Five push keys on a small control panel need springs and contacts, all in one piece that lies on the circuit board. Datum: middle of the board's face; x right, y up, z toward the user, in mm.

- Lies in a pocket 63.7 square.
- Keys at (0, 29), (±16, -19.5) and (±16, -27.5). Each stem's tip rests at z 3.0 and moves 0.8.
- Each key's two legs end the stroke at z 1.0, on this part.
- It must bridge the gold contacts on the board under each key before the stroke ends.
- An LCD, 58 × 31, stands through it at (0, 3).
- Posts of 4.4 diameter pass at (±25, 27) and (0, -24).
- Lamps at (±29.5, ±22.5) must shine past it.
- Key force about 2.5 N; signals at 5 V.
- 4,000 a year.

Silicone forms all five springs in one pressing and can carry the contacts, so the keys need no separate springs or switches. The mat is 63.2 square and 1 thick, the height at which the keys' legs must land.

Over each contact stands a dome with a web 0.3 thick, which folds when pressed. Its plunger reaches z 3.2, so the key's stem squeezes it by 0.2 at rest and can't rattle.

Inside hangs a pill of 2.2 diameter, with its face moulded 0.6 above the board and printed with carbon ink. With 0.2 taken up at rest, the contact closes after 0.4 of the 0.8 stroke. The silicone takes up the remainder.

Under a plain sheet the board shuts each hollow and the air can't get out: it stiffens the stroke, and once it has leaked away, suction slows the key's return. So each hollow has a groove 1 wide and 0.3 deep in the sheet's underside, out to the mat's edge or the LCD's opening, whichever is nearer.

Openings clear the neighbours: 59 × 32 for the LCD, 5 for the posts and 6 × 5 for the lamps. Left apart, each upper lamp's opening and the post's beside it have only 0.2 of silicone between them, which tears as the mat is pulled from the mould; so a cut 2 wide joins the two. The web sets the key force, which is to be tested on pressed samples.

CAD program (OpenSCAD, mm):

```openscad
// Key mat. Each dome is a short plunger on a thin web, which folds until the pill under it lies on the board.

$fn = 96;
eps = 0.01;

BOTH = [-1, 1];
SEAM = 0.2;
POD = 70;
POD_WALL = 1.6;
SKIRT = POD - 2 * (POD_WALL + SEAM);
SKIRT_T = 1.4;
POD_SCREWS = [[-25, 27], [25, 27], [0, -24]];
SCREEN_Y = 3;
LCD = [58, 31];
KEYS = [
    [0, 29],        // power
    [-16, -19.5],   // escape
    [-16, -27.5],   // enter
    [16, -19.5],    // up
    [16, -27.5]     // down
];
MAT = SKIRT - 2 * (SKIRT_T + SEAM);
MAT_T = 1;
// bottom radius, top radius, height
DOME_WEB = [2.5, 1.5, 1];
DOME_HOLLOW = [2.05, 1.3, 0.75];
PLUNGER = [1.5, 1.4, 1.2];
PILL_D = 2.2;
PILL_GAP = 0.6;  // a key's contact closes before its stroke ends
RING_LAMPS = [for (s = BOTH, y = [-22.5, 22.5]) [29.5 * s, y]];
// Cuts that join each upper lamp's opening to the post's beside it; the sliver between them would tear
CUT_W = 2;
LAMP_CUTS = [for (s = BOTH) [[25 * s, 27], [28 * s, 23.5]]];
// Grooves underneath let the hollows breathe; each runs along y, past the mat's edge or into the LCD's opening
VENT_W = 1;
VENT_H = 0.3;
VENT_ENDS = [32, -12, -32, -12, -32];  // in the order of the keys
VENTS = [for (k = [0 : len(KEYS) - 1]) [KEYS[k], [KEYS[k][0], VENT_ENDS[k]]]];

// Rectangles about the spots, with rounded corners.
module panel(w, h, r, spots = [[0, 0]]) {
    for (p = spots)
        translate(p) offset(r = r) square([w - 2 * r, h - 2 * r], center = true);
}

module discs(d, spots = [[0, 0]]) {
    for (p = spots)
        translate(p) circle(d = d);
}

// Slots so wide, each between two points.
module slots(d, lines) {
    for (line = lines)
        hull() discs(d, line);
}

module sheet() {
    linear_extrude(MAT_T)
        difference() {
            panel(MAT, MAT, 3);
            panel(LCD[0] + 1, LCD[1] + 1, 0.5, [[0, SCREEN_Y]]);
            panel(6, 5, 0.5, RING_LAMPS);
            discs(5, POD_SCREWS);
            slots(CUT_W, LAMP_CUTS);
        }
}

// Web and plunger, rooted in the sheet.
module dome() {
    web_top = MAT_T + DOME_WEB[2];
    rotate_extrude()
        polygon([
            [0, MAT_T / 2],
            [DOME_WEB[0], MAT_T / 2],
            [DOME_WEB[0], MAT_T],
            [DOME_WEB[1], web_top],
            [PLUNGER[1], web_top + PLUNGER[2]],
            [0, web_top + PLUNGER[2]]
        ]);
}

module hollow() {
    rotate_extrude()
        polygon([
            [0, -eps],
            [DOME_HOLLOW[0], -eps],
            [DOME_HOLLOW[0], MAT_T],
            [DOME_HOLLOW[1], MAT_T + DOME_HOLLOW[2]],
            [0, MAT_T + DOME_HOLLOW[2]]
        ]);
}

module mat() {
    difference() {
        union() {
            sheet();
            for (p = KEYS) translate(p) dome();
        }
        for (p = KEYS) translate(p) hollow();
        translate([0, 0, -eps]) linear_extrude(VENT_H + eps) slots(VENT_W, VENTS);
    }
    // their faces are printed with carbon ink
    translate([0, 0, PILL_GAP])
        linear_extrude(MAT_T + DOME_HOLLOW[2] - PILL_GAP + eps)
            discs(PILL_D, KEYS);
}

mat();
```
